When a heavy drone lands with forward drift, each leg twists the belly with 72 N m fore and aft. This part takes that moment from the leg's bracket and hands it to two thin sheets, the belly plate and a deck whose underside lies 41 mm above it. Taking the belly plate's top and the leg's centre line as datum, two M5 screws come up from the bracket at 24.5 mm to either side, and two M4 screws come down through the deck at the same places. Two ribs, 5 mm thick and centred 12 mm to either side, cross the space between; their undersides are 15.4 mm up at the lowest. We need 240 a year.

The ribs block the middle, so the part becomes a fork: a bar passes under them and a horn rises on each side to the deck. The sheets then carry the moment as opposed shear, 72 / 0.041 = 1.76 kN, which they do well.

The bar is 14 mm high, which leaves about 1 mm under the ribs. Each M5 screw pulls or pushes 72 / 0.049 = 1.47 kN, which bends the bar by 25.7 N m at the horn: 98 MPa in an 8 mm plate. A horn takes 880 N at its top, 27 mm above the bar. At its 12.5 mm wide root that is 114 MPa, under half of 6061-T6's yield.

Eight millimetres also leaves 1.5 mm beside an M5 thread cut into the edge. The outline is laser-cut and the four edge holes are tapped in a jig. Horns taper to 9 mm at the top, where there is least bending.

The model, in CadQuery:

```python
"""Leg backing. A fork round a leg's two ribs, which hands the leg's fore-and-aft moment to belly plate and deck as shear."""

import cadquery as cq

PITCH = {2: 0.4, 2.5: 0.45, 3: 0.5, 4: 0.7, 5: 0.8, 6: 1.0}
SKIN = 1
HEAVY = 8
BELLY_Z = 478
FLOOR_Z = BELLY_Z + SKIN
DECK_Z = 520
FRAME_H = DECK_Z - FLOOR_Z
RIB_Y = 12
BACKING_W = 60
BACKING_BAR = 14
BACKING_SCREW = 24.5
SIDES = (1, -1)


def mirrored(half):
    """Corners on the +x side, and then their mirror images."""
    return half + [(-x, y) for x, y in half[::-1]]


def tapped(d, depth, x, y, way):
    """A blind tapped hole that runs from (x, y) along y, up (way 1) or down (way -1), drilled two pitches deeper."""
    core, drilled = (d - PITCH[d]) / 2, depth + 2 * PITCH[d]
    half = [(0, 0), (d / 2, 0), (d / 2, depth), (core, depth), (core, drilled), (0, drilled + 0.6 * core)]
    return (
        cq.Workplane("XY", origin=(x, y, HEAVY / 2))
        .polyline([(r, way * h) for r, h in half])
        .close()
        .revolve(360, (0, 0), (0, 1))
    )


BACKING_FOOT_TAP, BACKING_HEAD_TAP = (5, 11.5), (4, 9.5)  # thread and depth


def leg_backing_profile():
    w = BACKING_W / 2
    return mirrored([(w, 0), (w, BACKING_BAR + 4), (BACKING_SCREW + 4.5, FRAME_H), (BACKING_SCREW - 4.5, FRAME_H), (RIB_Y + 5.5, BACKING_BAR)])


result = (
    cq.Workplane("XY")
    .polyline(leg_backing_profile())
    .close()
    .extrude(HEAVY)
    .faces("+Y").faces("<Y").edges("|Z").fillet(5)  # the fork's root
    .faces("<Y or >Y").edges("|Z").fillet(1)  # foot and heads
)
for s in SIDES:
    result = result.cut(tapped(*BACKING_FOOT_TAP, s * BACKING_SCREW, 0, 1))
    result = result.cut(tapped(*BACKING_HEAD_TAP, s * BACKING_SCREW, FRAME_H, -1))
```
